A geared servo steers the drive wheel of a pallet stacker by way of a large toothed ring. The gear on the servo's output shaft is wanted.
- Ring: 123 straight teeth, module 2.5, pressure angle 20°, 30 mm wide, of C45 steel. The axes are 178.75 mm apart.
- Torque at the ring: 245 N m continuous, 660 N m peak, in both directions, with frequent reversals and within 90° of straight ahead.
- Output shaft: 20 mm, with a 6 x 6 x 25 mm parallel key standing 2.5 mm proud. A shoulder above the gear and a circlip below it, 30 mm apart, hold it in height.
- Servo and gear are lowered together through a 60 mm hole in the plate above the ring.
- The mesh is open to the dust of a factory floor.
- One per truck, 150 trucks a year.

With the ring given, the distance between the axes leaves 20 teeth: 2.5 x (123 + 20) / 2 = 178.75 mm. Their tips are 55 mm across, so the gear passes the 60 mm hole.

At peak torque the teeth carry 660 N m / 153.75 mm = 4.3 kN. I make the gear 30 mm wide, as wide as the ring. It also has to fit between shoulder and circlip, so its width is held to 29.9 to 30.0 mm: any wider, and the circlip may not enter its groove. If 1 mm is lost to height errors, a tooth bends by about 4,300 / (29 x 2.5 x 0.32) = 185 MPa, in alternating directions.

While the ring swings through its 180°, the gear turns three times. Each of its teeth thus works about three times as often as a ring tooth in use, and dust gets into the mesh. That calls for a hard surface on a tough core: 16MnCr5, turned, broached, hobbed, case-hardened and ground. The keyway leaves 9 mm of steel under the tooth roots. Its width is 6 P9, which is 5.958 to 5.988 mm, measured after hardening; the model has the middle, 5.973 mm. At 6.05 mm, the D10 fit of a hub that slides on its shaft, the gear would knock on its key at each reversal, with up to 107 N m / 10 mm = 10.7 kN. Teeth 0.12 mm thinner than nominal give the backlash.

The model, in CadQuery:

```python
"""Steering pinion."""

import math
import cadquery as cq


def sin(degrees):
    return math.sin(math.radians(degrees))


def cos(degrees):
    return math.cos(math.radians(degrees))


def tan(degrees):
    return math.tan(math.radians(degrees))


KEY = {14: (5, 5, 3), 20: (6, 6, 3.5), 35: (10, 8, 5)}  # DIN 6885: width, height, depth in the shaft
KEYWAY_PRESS = 0.027  # the middle of 6 P9, in a hub that reverses
BACKLASH = 0.12
RING_MODULE = 2.5
STEER_TEETH = 20
STEER_PINION_W = 30


def polar(r, angle):
    return r * cos(angle), r * sin(angle)


def teeth(module, count):
    """An involute spur gear of 20 degrees, with a tooth on the x axis."""
    pitch_r = module * count / 2
    base_r, tip_r, root_r = pitch_r * cos(20), pitch_r + module, pitch_r - 1.25 * module

    def half_angle(r):
        roll = math.acos(min(base_r / r, 1))
        return math.degrees((math.pi * module / 2 - BACKLASH) / (2 * pitch_r) + tan(20) - math.radians(20) - math.tan(roll) + roll)

    form_r = max(base_r, root_r + 0.3 * module)
    flank = [(root_r, half_angle(form_r) + math.degrees(0.15 * module / root_r)), *((r, half_angle(r)) for r in (form_r, pitch_r, tip_r))]
    outline = cq.Workplane("XY").moveTo(*polar(root_r, -flank[0][1]))
    for k in range(count):
        rising = [polar(r, 360 * k / count - a) for r, a in flank]
        falling = [polar(r, 360 * k / count + a) for r, a in reversed(flank)]
        if k > 0:
            outline = outline.lineTo(*rising[0])
        outline = (
            outline.lineTo(*rising[1])
            .threePointArc(rising[2], rising[3])
            .lineTo(*falling[0])
            .threePointArc(falling[1], falling[2])
            .lineTo(*falling[3])
        )
    return outline.close()


def keyway_top(shaft):
    """From the axis to the floor of a hub's keyway."""
    wide, high, deep = KEY[shaft]
    return shaft / 2 + high - deep + 0.3


def keyed_bore(shaft, wide):
    top = keyway_top(shaft)
    keyway = cq.Workplane("XY").center(top / 2, 0).rect(top, KEY[shaft][0] - KEYWAY_PRESS).extrude(wide)
    return cq.Workplane("XY").circle(shaft / 2).extrude(wide).union(keyway)


def spur_gear(module, count, wide, shaft):
    return teeth(module, count).extrude(wide).cut(keyed_bore(shaft, wide))


result = spur_gear(RING_MODULE, STEER_TEETH, STEER_PINION_W, 20)
```
